A gearmotor opens and shuts a drawer through this pinion and an acetal rack. Distances are in mm from the gearbox face, along the shaft.

- Shaft: 8 in diameter, 21 long, with a flat 3 from its axis that starts at 3.
- Rack: module 1, 20°, from 13.1 to 23.1, pitch line 12 from the shaft's axis. The drawer's side is at 23.1.
- From 0 to 8 lies a mounting plate, put on over the finished pinion. Its 27 mm hole is centred 3.5 off the axis. The wall behind it has a 30 mm hole.
- Load: 50 N at the rack, 70 N at most, both ways; a hand may push the drawer back.
- Speed 100 rpm, giving about 125 mm/s. Dry, at 5 to 25 °C.
- 400 a year.

The rack fixes the module, and its pitch line at 12 mm gives 24 teeth. At 100 rpm that runs the drawer at 126 mm/s. The tip circle of 26 mm passes the plate's 27 mm hole.

Brass runs dry against acetal, and turns and hobs cleanly. Bending is light: 70 / (9 x 1 x 0.34) = 23 MPa at the tooth root. The teeth are 9 mm wide. They end flush with the rack's edge on the gearbox side, and stay 1 mm clear of the drawer's side.

An 18 mm hub, 10 mm long, takes an M4 set screw that bears on the shaft's flat. The hub is smaller than the 21.5 mm root circle, so the hob runs out over it. It also clears the off-centre hole of the mounting plate by 1 mm. The teeth are thinned by 0.1 mm for backlash, so that the drawer can be pushed back without binding.

The model, in FreeCAD:

```python
"""Pinion. Its set screw bears on the flat of the gearmotor's shaft.

z = 0 is the toothed end, 22.1 from the gearbox face; +z runs back toward the gearbox.
"""

import math
import FreeCAD as App
import Part
from FreeCAD import Vector

MODULE = 1
TEETH = 24
BACKLASH = 0.2
PINION_W = 9
PINION_HUB = (18, 10)
SHAFT_D = 8
SET_SCREW_AT = 15
RACK_STEP = math.pi * MODULE


def rod(d, start, way, length):
    return Part.makeCylinder(d / 2, length, start, way)


UP = Vector(0, 0, 1)
REAR = Vector(0, 1, 0)


def cos(degrees):
    return math.cos(math.radians(degrees))


def sin(degrees):
    return math.sin(math.radians(degrees))


def gear_outline():
    """Involute teeth of 20 degrees, the first on +x."""
    pitch = MODULE * TEETH / 2
    base_r, tip, root = pitch * cos(20), pitch + MODULE, pitch - 1.25 * MODULE

    def half_angle(r):
        def involute(radius):
            angle = math.acos(min(base_r / radius, 1))
            return math.tan(angle) - angle

        return math.degrees((RACK_STEP - BACKLASH) / (4 * pitch) + involute(pitch) - involute(r))

    def at(r, angle):
        return Vector(r * cos(angle), r * sin(angle), 0)

    radii, edges = (root, (root + tip) / 2, tip), []
    for k in range(TEETH):
        turn, step = 360 * k / TEETH, 360 / TEETH
        rise, fall = [[at(r, turn + way * half_angle(r)) for r in radii[::-way]] for way in (-1, 1)]
        arcs = [Part.Arc(*rise), Part.Arc(rise[2], at(tip, turn), fall[0]), Part.Arc(*fall),
                Part.Arc(fall[2], at(root, turn + step / 2), at(root, turn + step - half_angle(root)))]
        edges += [arc.toShape() for arc in arcs]
    return Part.Face(Part.Wire(edges))


pinion = gear_outline().extrude(UP * PINION_W)
pinion = pinion.fuse(rod(PINION_HUB[0], Vector(0, 0, PINION_W), UP, PINION_HUB[1])).removeSplitter()
pinion = pinion.cut(rod(SHAFT_D, Vector(0, 0, 0), UP, PINION_W + PINION_HUB[1]))
pinion = pinion.cut(rod(4, Vector(0, 0, SET_SCREW_AT), REAR, PINION_HUB[0]))

result = pinion
Part.show(result)
```
